We need a cover that closes the back of an outdoor servo motor, keeps out water at 1 m depth and comes off for service. Lengths run back from its joint with the end bell.

The bell offers a 51.95 x 4.8 mm spigot with a 1.5 mm O-ring, and a 2 mm dowel 3.5 mm proud at (26.8, 8.4) from the axis. Four M3 x 55 screws on a 43.6 mm circle, at 45°, reach threads that begin 5 mm ahead of the joint. They lie inside the O-ring and carry bonded washers, 7.5 across and 1 thick.

Inside stand a carrier 49 across to 27.9, two screw heads reaching 24.6 from the axis to 30.9, a resolver 35 across to 41, and the turning shaft's end at 46. The pocket outside is 60 wide and ends at 74. Yearly need: 3,000.

A cup with taper inside and out drops from a plain two-part die, so I cast it in A380 without slides. The room starts 51.4 mm wide and narrows by 1.4° a side, which still clears the carrier by 0.5 mm. The wall stays near 3 mm. The end is 2 mm thick and stands 1 mm off the shaft.

The dowel decides the outside. Its hole reaches 29.1 mm from the axis, and the round skin is only 28.6 in radius, so a rib carries it. There are four such ribs, tapered like the skin.

Four bosses under the end start at 41.8 mm, just behind the resolver. Each has an 8 mm flat seat, 4.6 deep, for the washer, and the screw head sits below the surface. That leaves 4.6 mm of thread engaged in the bell. The O-ring's socket and the joint face are turned.

The model, in CadQuery:

```python
"""Rear cover."""

import math
import cadquery as cq

FRAME = 58
HALF = FRAME / 2
CAST_R = 1
SPIGOT_D = 52
SOCKET_L = 5.2
O_LEAD, O_LEAD_L = 0.4, 1
COVER_L = 49
COVER_D, COVER_TAPER = 57.2, 0.9
RIB_HALF, RIB_HALF_BACK, RIB_FLANK = 10.3, 8.7, 35
COVER_EDGE, COVER_SEAM = 0.5, 0.4
COVER_ROOM_D, COVER_ROOM_DRAFT, COVER_END = 51.4, 1.4, 2
COVER_PCD, COVER_BOSS_D, COVER_BOSS_H = 43.6, 11.5, 7.2
COVER_SEAT_D, COVER_SEAT_DEPTH = 8, 4.6
COVER_DOWEL = (26.8, 8.4)
M3_CLEAR = 3.4
DOWEL_IN = 4.5
DOWEL_SLIP = 2.1


def polar(radius, angle):
    return radius * math.cos(math.radians(angle)), radius * math.sin(math.radians(angle))


def circle_of(diameter, count, first=0):
    return [polar(diameter / 2, first + 360 * i / count) for i in range(count)]


def tan(angle):
    return math.tan(math.radians(angle))


COVER_SCREWS = circle_of(COVER_PCD, 4, 45)


def cover_skin(z0, z1):
    """The cover's outside between two stations: a cone with four tapered ribs."""
    def rib(z):
        top = HALF - z * tan(COVER_TAPER)
        half = RIB_HALF + (RIB_HALF_BACK - RIB_HALF) * z / COVER_L
        depth = 5
        foot = half + depth * tan(RIB_FLANK)
        return cq.Wire.makePolygon(
            [cq.Vector(top, -half, z), cq.Vector(top, half, z),
             cq.Vector(top - depth, foot, z), cq.Vector(top - depth, -foot, z)],
            close=True,
        )

    one_rib = cq.Workplane(obj=cq.Solid.makeLoft([rib(z0), rib(z1)], True))
    skin = cq.Workplane(obj=cq.Solid.makeCone(
        COVER_D / 2 - z0 * tan(COVER_TAPER), COVER_D / 2 - z1 * tan(COVER_TAPER), z1 - z0,
        pnt=cq.Vector(0, 0, z0),
    ))
    for i in range(4):
        skin = skin.union(one_rib.rotate((0, 0, 0), (0, 0, 1), 90 * i))
    return skin


def socket_mouth(z, way):
    """(radius, z) points of an O-ring socket whose mouth is at z and which runs along way, from its floor out."""
    r = SPIGOT_D / 2
    return [(r, z + way * SOCKET_L), (r, z + way * O_LEAD_L), (r + O_LEAD, z)]


def cover_shell():
    """The cover as cast: an even cup with four screw bosses under its end."""
    inside_end = COVER_L - COVER_END
    boss_z = COVER_L - COVER_BOSS_H
    boss_r = COVER_BOSS_D / 2 - 0.3

    room = (
        cq.Workplane(obj=cq.Solid.makeCone(
            COVER_ROOM_D / 2, COVER_ROOM_D / 2 - inside_end * tan(COVER_ROOM_DRAFT), inside_end))
        .faces(">Z").edges().fillet(1.5 * CAST_R)
    )
    shell = cover_skin(0, COVER_L).faces(">Z").edges().chamfer(COVER_EDGE).cut(room)
    for x, y in COVER_SCREWS:
        boss = cq.Solid.makeCone(boss_r, COVER_BOSS_D / 2, COVER_BOSS_H - COVER_END + 0.5,
                                 pnt=cq.Vector(x, y, boss_z))
        shell = shell.union(cq.Workplane(obj=boss))

    def boss_root(edge):
        """Whether an edge is where a boss runs into the wall or the end, not its free rim."""
        box, c = edge.BoundingBox(), edge.Center()
        if box.zmin < boss_z - 0.1 or box.zmax > inside_end + 0.1 or edge.geomType() == "LINE":
            return False
        if edge.geomType() == "CIRCLE" and abs(edge.radius() - boss_r) < 1e-3:
            return False
        return any(math.hypot(c.x - x, c.y - y) < COVER_BOSS_D / 2 + 0.5 for x, y in COVER_SCREWS)

    return shell.edges().filter(boss_root).fillet(CAST_R / 2)


cover = cover_shell()
cover = cover.newObject(cover.faces("<Z").val().outerWire().Edges()).chamfer(COVER_SEAM)

socket = (
    cq.Workplane("XZ")
    .polyline([(0, SOCKET_L), *socket_mouth(0, 1), (0, 0)])
    .close()
    .revolve(360, (0, 0), (0, 1))
)
dowel = cq.Workplane("XY").moveTo(*COVER_DOWEL).circle(DOWEL_SLIP / 2).extrude(DOWEL_IN)

result = (
    cover.cut(socket)
    .faces(">Z").workplane(origin=(0, 0, COVER_L))
    .pushPoints(COVER_SCREWS)
    .cboreHole(M3_CLEAR, COVER_SEAT_D, COVER_SEAT_DEPTH, depth=COVER_BOSS_H)
    .cut(dowel)
)
```
